- Holds a gripper beam in front of an upright; two for each of three beams, 2,400 a year.
- Datum: the upright's front face, an 80 mm wide aluminium profile with a 10 mm slot down its middle. M8 nuts sit in the slot behind a 6 mm lip.
- The beam's rear face stands 129 mm in front of it. The beam is 100 mm high, and two M8 screws pass through it, 50 mm apart, one above the other.
- Valves and hoses fill the space beside the spacer, so it should stay within the upright's width.
- Worst load on one spacer, at 2.5 g: about 120 N m, tipping the beam downward.

Only the length and two holes need any care, so a block sawn from 6061 flat bar does the job. It is 129 mm long, 76 mm high and 30 mm wide. The width leaves 10 mm of bearing on each side of the upright's slot, and plenty of room for the hoses.

Height is what resists tipping. The block pivots on its lower edge, 63 mm below the upper screw, so 120 N m adds about 1.9 kN to that M8, well within what it is tightened to.

The long screws run right through the block and clamp beam, spacer and upright together, so no threads are cut. The two 9 mm holes are drilled from both ends and meet in the middle. That halves the drilling depth and keeps both mouths where the jig puts them.

The part in FreeCAD (millimetres):

```python
"""Beam spacer. The origin is the middle of its face against the beam; z points forward, y up, and the upright's front face is at z = -129."""

import FreeCAD as App
import Part
from FreeCAD import Vector

CLEARANCE = {3: 3.4, 4: 4.5, 5: 5.5, 6: 6.6, 8: 9, 10: 11, 12: 13.5, 16: 17.5, 20: 24}  # ISO 273

SPACER = (30, 76, 129)
SPACER_HOLES = (-25, 25)

width, height, length = SPACER
spacer = Part.makeBox(width, height, length, Vector(-width / 2, -height / 2, -length))
SPACER_BORES = [Part.makeCylinder(CLEARANCE[8] / 2, length, Vector(0, v, -length)) for v in SPACER_HOLES]
spacer = spacer.cut(SPACER_BORES)

result = spacer
Part.show(result)
```
